- Job: outer body of a hair straightener's moving arm. It holds a heated plate and hinges on the fixed arm.
- Datum: hinge axis; x toward the cord, z from the plate's face into the arm.
- Plate unit: 38 × 100 mm, centred at x −178, up to 232 °C. Its carrier's top rests at z 9.2 and may move 0.5 back. Cushions 7 mm across at x −208 and −148 press on a mica sheet whose back is at z 12.
- Covers: 2.2 × 7 screws at (−236.5, 0), (−113.5, ±9), (−28, 0).
- Fixed arm: ears 18.6 over their outsides; 4.95 pin with 6 mm head; underside at z 4.2 when closed; 21 mm tail barrel along x, from x 6.5.
- Opening: stops at 10.5°.
- Spring: 1.8 mm leg pushes about 60 N at x −8, z 7.
- Caps: 8.1 mm plugs hide the pin's ends.
- Squeeze: 100 N at x −100, 44 N of it at the hinge.
- 200,000 a year.

Heat beside the plate and a 100 N squeeze point to PPS-GF40. The shell is an injection-moulded trough with 2 mm walls and a slide for each hinge cheek.

Along the handle the rim steps back to z 6.2, which leaves 2 mm over the fixed arm. That makes the handle's front the weak section: 44 N × 89 mm/73 mm³ = 54 MPa, within the plastic's short-term strength.

The cheeks start at y ±9.6, 0.3 off the ears. The cap seats leave 1.8 mm floors round the pin: 22/(1.8 × 5) = 2.4 MPa. Each cheek's front meets the rim in a 2 mm fillet and runs out into the wall at 30°, so there is no sharp corner at its root.

The rear edge is cut to the tail barrel's curve at 10.5° and is the opening stop. A slotted rib seats the spring's leg; another holds the coil until the pin is in. Ribs at z 9.7 end the plate's travel. Round seats hold the mica.

The model, in CadQuery:

```python
"""Lower shell."""

from math import cos, radians, sin, tan
import cadquery as cq

OPENING = 10.5
NOSE_X, REAR_X, CROWN = -243.5, 13, 15
NOSE_ROUND, REAR_ROUND, HEEL_X = 11, 5, 11
HEAD_HALF, HANDLE_HALF, SHOULDER = 21, 14, (-124, -105)
HEAD_FULL, HANDLE_FULL = 2.7, 3.3  # powers of the crowned sections
HEAD_RIM, NECK_RIM, HANDLE_RIM = 3.5, 2, 6.2
HEAD_STEP, HANDLE_STEP = (-123, -120.5), (-96, -89)
WALL = 2
COVER = 1.5
DRAFT = 1
RIBS, RIB_PITCH, RIB_W, RIB_H, RIB_END = 11, 3.15, 1.1, 0.4, -229
LOWER_COLLAR = (6.2, 24, 17.5)  # height of the underside at the pivot, slope, length
COLLAR_HALF, COLLAR_T = 14.1, 2.2
TIP_SCREW, NECK_SCREWS = [(-236.5, 0)], [(-113.5, -9), (-113.5, 9)]
LOWER_SCREW = [(-28, 0)]
BOSS_D = 5
PILOT_D = 1.95
PILOT_L = 6.2
PLATE_X = -178
PLATE_L = 100
ROOF_Z = 8
ROOF = 1.2
TONGUE_HALF = 9
END_GAP = 0.5
FLOAT = 0.5
CUSHIONS = (-30, 30)
CUSHION_D = 7
SHIELD_Z, SHIELD_T, SHIELD_PEG = 11.6, 0.4, 2.5
POCKET_END = {way: PLATE_X + way * (PLATE_L / 2 + END_GAP) for way in (-1, 1)}
CHEEK_R, CHEEK_Y = 5.7, (9.6, 13.3)
CHEEK_ROOT, CHEEK_TAPER = 2, 30  # fillet from the lower shell's rim into a cheek, and the angle at which it runs out into the wall
NEST_R = 5.2
CAP_SEAT = 8.1
SEAT_FLOOR = 11.4
SPRING_SEAT, LOWER_COVER_END = (-7.8, 7), -10
PIVOT_HOLE = 5
WIRE = 1.8
COIL_R = 3.8
COIL_PITCH = 1.9
LEG = 11
LEG_ANGLE = 21
COIL_ANGLE = 3 * 360 + 180 - LEG_ANGLE - OPENING
LEG_Y = COIL_PITCH * COIL_ANGLE / 720
BARREL_R = 10.5
BARREL_X = (6.5, 51)


def across(points, half=40):
    """Extrudes a side view across the arm."""
    return cq.Workplane("XZ").polyline(points).close().extrude(half, both=True)


def posts(spots, d, z0, z1, draft=0.0):
    """Round posts or holes that are d across at z0 and widen by the draft toward z1."""
    return (
        cq.Workplane("XY", origin=(0, 0, z0))
        .pushPoints(spots)
        .circle(d / 2)
        .extrude(z1 - z0, taper=-draft)
    )


def plan(half):
    """Face within a half outline and its mirror image, with smoothly joined curves merged."""
    return cq.Face.makeFromWires(half.mirrorX().val()).clean()


def dome(inset=0.0):
    """An arm's outer form, or the form that lies so far inside it: a loft through plan views."""
    sections = []
    for rise in (-0.3, 0, 0.25, 0.5, 0.7, 0.85, 0.94, 0.98, 0.997):
        height = rise * (CROWN - inset - NECK_RIM)
        full = lambda power: (1 - max(rise, 0) ** power) ** (1 / power)
        lean = height * tan(radians(DRAFT))
        head = (HEAD_HALF - inset) * full(HEAD_FULL) - lean
        handle = (HANDLE_HALF - inset) * full(HANDLE_FULL) - lean
        nose = NOSE_X + inset + (NOSE_ROUND - inset) * (1 - full(2.4)) + lean
        rear = REAR_X - inset - (REAR_ROUND - inset) * (1 - full(3)) - lean
        a, b, (s0, s1) = 0.62 * head, 0.62 * handle, SHOULDER
        half = (
            cq.Workplane("XY", origin=(0, 0, NECK_RIM + height))
            .bezier([(nose, 0), (nose, 0.55 * head), (nose + 0.65 * a, head), (nose + a, head)])
            .lineTo(s0, head)
            .bezier([(s0, head), (s0 + 10, head), (s1 - 12, handle), (s1, handle)])
            .lineTo(rear - b, handle)
            .bezier([(rear - b, handle), (rear - 0.5 * b, handle), (rear, 0.6 * handle), (rear, 0)])
        )
        sections.append(plan(half).outerWire())
    return cq.Workplane(obj=cq.Solid.makeLoft(sections)).clean()


def rim():
    """Side view of the shell's rim and of its covers' faces, from the nose to the hinge."""
    return [
        (-280, HEAD_RIM),
        (HEAD_STEP[0], HEAD_RIM),
        (HEAD_STEP[1], NECK_RIM),
        (HANDLE_STEP[0], NECK_RIM),
        (HANDLE_STEP[1], HANDLE_RIM),
        (CHEEK_R, HANDLE_RIM),
    ]


def heel():
    """Side view of the shell's rear edge, which sweeps up under the collar."""
    z, slope, _ = LOWER_COLLAR
    return [(x, z + x * tan(radians(slope))) for x in (HEEL_X, 50)]


# Ribs and bosses end halfway into the shell's wall
boss_room = dome(WALL / 2)


def shell(bosses):
    """Dome, nose ribs, collar, plate guides, shield seats and bosses (spots, z)."""
    ribs = (
        cq.Workplane("XY")
        .pushPoints([(RIB_END - 0.2 * k * k - 12, k * RIB_PITCH) for k in range(-(RIBS // 2), RIBS // 2 + 1)])
        .slot2D(24, RIB_W + 0.25)
        .extrude(CROWN + 1, taper=0.7)
        .intersect(dome(-RIB_H))
    )

    # The collar is open at the front, where it would only cross the shell's hollow
    z, slope, length = LOWER_COLLAR
    front = (-1.25, COLLAR_HALF / 2 + 3.375)
    half = (
        cq.Workplane("XY")
        .moveTo(front[0] + 2.4, 0)
        .lineTo(front[0] + 2.4, front[1] - 2.25)
        .lineTo(*front)
        .bezier([front, (1, 0.75 * COLLAR_HALF + 2.25), (4, COLLAR_HALF), (7, COLLAR_HALF)])
        .bezier([(7, COLLAR_HALF), (12.5, COLLAR_HALF), (length, 8.5), (length, 0)])
    )
    collar = (
        cq.Workplane(obj=cq.Solid.extrudeLinear(plan(half), cq.Vector(0, 0, COLLAR_T)))
        .faces(">Z")
        .edges("not %LINE")
        .fillet(1.2)
        .rotate((0, 0, 0), (0, 1, 0), -slope)
        .translate((0, 0, z))
    )

    inside = cq.Workplane("XY")
    for way in (-1, 1):
        x = POCKET_END[way]
        inside = inside.add(
            across([(x, ROOF_Z), (x + way * 1.2, ROOF_Z), (x + way * 1.3, CROWN), (x - way * 0.1, CROWN)], HEAD_HALF)
        )
    seats = [(PLATE_X + x, 0) for x in CUSHIONS]
    inside = (
        inside.combine()
        .cut(
            cq.Workplane("XY")
            .box(-NOSE_X, 2 * (TONGUE_HALF + 0.2), ROOF_Z + ROOF + FLOAT, centered=(False, True, False))
            .translate((NOSE_X, 0, 0))
        )
        .union(posts(seats, CUSHION_D, SHIELD_Z + SHIELD_T, CROWN))
        .cut(posts(seats, CUSHION_D - 2.4, SHIELD_Z, CROWN))
        .union(posts(seats, SHIELD_PEG, SHIELD_Z - 0.4, CROWN))
    )
    for spots, foot in bosses:
        inside = inside.union(posts(spots, BOSS_D, foot, CROWN, 0.6))
    inside = inside.intersect(boss_room)

    part = (
        dome()
        .union(ribs)
        .union(collar, clean=False)
        .cut(across([*rim(), *heel(), (50, -9), (-280, -9)]), clean=False)
        .cut(dome(WALL))
        .union(inside)
    )
    for spots, foot in bosses:
        part = part.cut(posts(spots, PILOT_D, foot, max(CROWN - 2.8, foot + PILOT_L), -0.55))
    return part


def saddle():
    """Where the barrel passes under the collar; the lower shell's meets it when the arms are open."""
    return (
        cq.Workplane("YZ", origin=(BARREL_X[0], 0, 0))
        .circle(BARREL_R)
        .extrude(50)
        .rotate((0, 0, 0), (0, 1, 0), -OPENING)
    )


COMMON_BOSSES = [(TIP_SCREW, HEAD_RIM + COVER), (NECK_SCREWS, NECK_RIM + COVER)]


def pivot_bores():
    """Pivot hole and cap seats in the lower shell's cheeks."""
    hole = cq.Workplane("XZ", origin=(0, -CHEEK_Y[0] + 0.5, 0)).circle(PIVOT_HOLE / 2).extrude(4)
    seat = cq.Workplane("XZ", origin=(0, -SEAT_FLOOR, 0)).circle(CAP_SEAT / 2).extrude(5)
    return hole.union(seat).mirror("XZ", union=True)


def cheek(foot):
    """A round-topped hinge cheek whose flanks and inner face widen toward its foot at z = foot. Its front blends into rim and wall."""
    lean = radians(2)
    wide = lambda z: CHEEK_R / cos(lean) + z * tan(lean)
    x, z, root = CHEEK_R * cos(lean), -CHEEK_R * sin(lean), (-wide(HANDLE_RIM), HANDLE_RIM)
    depth = CHEEK_Y[1] - CHEEK_Y[0] + 1
    part = (
        cq.Workplane("XZ", origin=(0, CHEEK_Y[1], 0))
        .moveTo(-x, z)
        .threePointArc((0, -CHEEK_R), (x, z))
        .lineTo(wide(foot), foot)
        .lineTo(LOWER_COVER_END, foot)
        .lineTo(LOWER_COVER_END, HANDLE_RIM)
        .lineTo(*root)
        .close()
        .extrude(depth)
        .edges(cq.selectors.NearestToPointSelector((root[0], CHEEK_Y[1] - depth / 2, root[1])))
        .fillet(CHEEK_ROOT)
    )
    for turn in (0, CHEEK_TAPER):
        face = cq.Plane(
            origin=(0.5 - CHEEK_R, CHEEK_Y[0], 0),
            normal=(tan(radians(turn)), 1, tan(radians(0.6))),
        )
        part = part.cut(cq.Workplane(face).rect(100, 100).extrude(-20))
    return part


def spring_rib(spot, length, width, draft):
    """A sharp-cornered rib that widens by the draft from its free end at the spot to halfway into the wall."""
    height = CROWN - WALL / 2 - spot[2]
    growth = 2 * height * tan(radians(draft))
    return (
        cq.Workplane("XY", origin=spot)
        .rect(length, width)
        .workplane(offset=height)
        .rect(length + growth, width + growth)
        .loft(ruled=True)
    )


def make_lower_shell():
    cheeks = cheek(CROWN).intersect(boss_room).union(cheek(HANDLE_RIM + 1)).mirror("XZ", union=True)

    # for the spring's leg, and under its coil until the hinge pin is in
    leg_room = (
        cq.Workplane("XY")
        .box(14, WIRE + 0.3, 6, centered=(True, True, False))
        .translate((-LEG, -LEG_Y, COIL_R + WIRE / 2 - 6))
        .rotate((0, 0, 0), (0, 1, 0), LEG_ANGLE)
    )
    leg_seat = spring_rib((SPRING_SEAT[0], -LEG_Y, SPRING_SEAT[1]), 2, WIRE + 2.4, DRAFT).cut(leg_room)
    coil_seat = spring_rib((0, 1.5, NEST_R), 1.2, 6, 0.6)

    return (
        shell([*COMMON_BOSSES, (LOWER_SCREW, HANDLE_RIM + COVER)])
        .union(cheeks)
        .union(leg_seat)
        .union(coil_seat)
        .cut(pivot_bores())
        .cut(saddle())
    )


result = make_lower_shell()
```
